After each dose an analyzer's needle is rinsed in a small removable cup, and this housing holds the cup and takes its water. Heights count from the base's top, on the cup's axis. The deck's underside is at 113.5 mm, with a 22 mm hole; a foam ring of 27 x 32 x 4 mm, squeezed to 3, seals against it. The cup tapers from 20.2 mm at its underside, height 65.5, to 21 mm at its rim, height 108. Its spout ends at 58, 6 mm left of the axis. A pump sucks through a soft 2.5 mm tube that leaves to the left, 12 mm above the base. If that blocks, water must leave by a 6.5 mm bore tube through 12 mm holes in base and floor, 6 mm right of the axis. Fixing points lie 21 mm before and behind the axis. Rinse water carries serum and reagent. We build 1,000 a year.

Rinse water with reagents in it calls for a plastic that resists them, and the channels inside call for moulding. PP does both.

The housing is a column that tapers from 32.2 to 30 mm, with a 2.5 mm floor at height 60. A shoulder at 110.5 carries the foam ring, and a 27.5 mm collar holds the ring by its bore. Four ribs carry the cup at 65.5 and guide its sides, so water can pass all round.

Under the spout a funnel narrows to a spigot for the pump's tube. On the other side a weir stands 2 mm above the floor. If the pump stops, water runs over it 3.5 mm below the cup's underside and far below the deck. Its stub is 7.2 mm at the end, so the 6.5 mm tube grips it.

A window in the left foot lets the pump's tube out. Two bosses on a thin web take tapping screws from below.

The part in FreeCAD (millimetres):

```python
"""Wash station, about the cup's axis; z = 33 is the base's top. The cup stands on its ribs, and drains into the funnel that the waste pump empties. What runs over, if either is blocked, leaves the housing by the overflow."""

import FreeCAD as App
import Part
from FreeCAD import Vector

Z = Vector(0, 0, 1)
BASE_Z = 33
WASH_D = 30
WASH_EARS = 21
WASH_Z, WASH_SEAL = (93, 143.5, 145.5), (27, 32, 4)  # the station's floor, shoulder and top; its foam ring as sold, which the deck squeezes to 3
WASH_DRAIN, FUNNEL_Z = (-6, 0, 72), 82  # the end of the waste pump's spigot, and the foot of its funnel
OVERFLOW_X = 6
WEIR_Z = 95
CUP_D = (20.2, 21)
CUP_Z = (91, 98.5, 128, 141)


def cone(d0, d1, at, way, length):
    return Part.makeCone(d0 / 2, d1 / 2, length, Vector(at), way)


def rounded_pocket(rows):
    """A ruled loft through rounded rectangles (z, x0, x1, y0, y1, radius)."""
    rings = []
    for z, x0, x1, y0, y1, r in rows:
        corners = ((x1 - r, y1 - r, 0), (x0 + r, y1 - r, 90), (x0 + r, y0 + r, 180), (x1 - r, y0 + r, 270))
        arcs = [Part.makeCircle(r, Vector(x, y, z), Z, a, a + 90) for x, y, a in corners]
        edges = []
        for arc, following in zip(arcs, arcs[1:] + arcs[:1]):
            edges += [arc, Part.makeLine(arc.Vertexes[-1].Point, following.Vertexes[0].Point)]
        rings.append(Part.Wire(edges))
    return Part.makeLoft(rings, True, True)


(floor, shoulder, top), drain = WASH_Z, Vector(WASH_DRAIN)
funnel, overflow = Vector(drain.x, 0, FUNNEL_Z), Vector(OVERFLOW_X, 0, FUNNEL_Z)

station = cone(WASH_D + 2.2, WASH_D, (0, 0, BASE_Z), Z, shoulder - BASE_Z)
station = station.fuse(cone(WASH_SEAL[0] + 0.5, WASH_SEAL[0] + 0.4, Z * shoulder, Z, top - shoulder)).removeSplitter()
station = station.fuse(rounded_pocket([(z, -w, w, -WASH_EARS, WASH_EARS, 0.3) for z, w in ((BASE_Z, 0.9), (BASE_Z + 12, 0.75))])).removeSplitter()
station = station.fuse([cone(6.4, 6, (0, s * WASH_EARS, BASE_Z), Z, 13) for s in (1, -1)]).removeSplitter()
station = station.cut(cone(WASH_D - 3, WASH_D - 4.2, (0, 0, BASE_Z), Z, floor - 2.5 - BASE_Z))
station = station.cut(cone(WASH_D - 6, WASH_D - 5, Z * floor, Z, top - floor)).removeSplitter()

seat = rounded_pocket([(z, 7 + d, 13, d - 0.8, 0.8 - d, 0.3) for z, d in ((floor - 1, 0), (CUP_Z[1], 0.1))])
guide = rounded_pocket([(z, CUP_D[0] / 2 + 0.2 + d, 13, d - 0.7, 0.7 - d, 0.3) for z, d in ((CUP_Z[1] - 1, 0), (CUP_Z[1] + 20, 0.25))])
station = station.fuse([rib.rotated(Vector(0, 0, 0), Z, a) for rib in (seat, guide) for a in (60, 120, 240, 300)]).removeSplitter()

station = station.fuse([
    cone(3.8, 4.4, drain, Z, FUNNEL_Z - drain.z),
    cone(5.5, 11.5, funnel, Z, floor - FUNNEL_Z),
    cone(7.2, 7.6, overflow, Z, floor - FUNNEL_Z),
    cone(7.6, 7.4, (OVERFLOW_X, 0, floor), Z, WEIR_Z - floor),
]).removeSplitter()
station = station.cut([
    cone(2, 2.3, drain, Z, FUNNEL_Z - drain.z),
    cone(2.3, 8, funnel, Z, floor - FUNNEL_Z),
    cone(4.6, 5, overflow, Z, WEIR_Z - FUNNEL_Z),
])
station = station.cut([cone(2.4, 2.1, (0, s * WASH_EARS, BASE_Z), Z, 11) for s in (1, -1)])
station = station.cut(rounded_pocket([(z, -20, -8, -w, w, 1) for z, w in ((BASE_Z, 6), (BASE_Z + 24, 5))]))

result = station.removeSplitter()
Part.show(result)
```
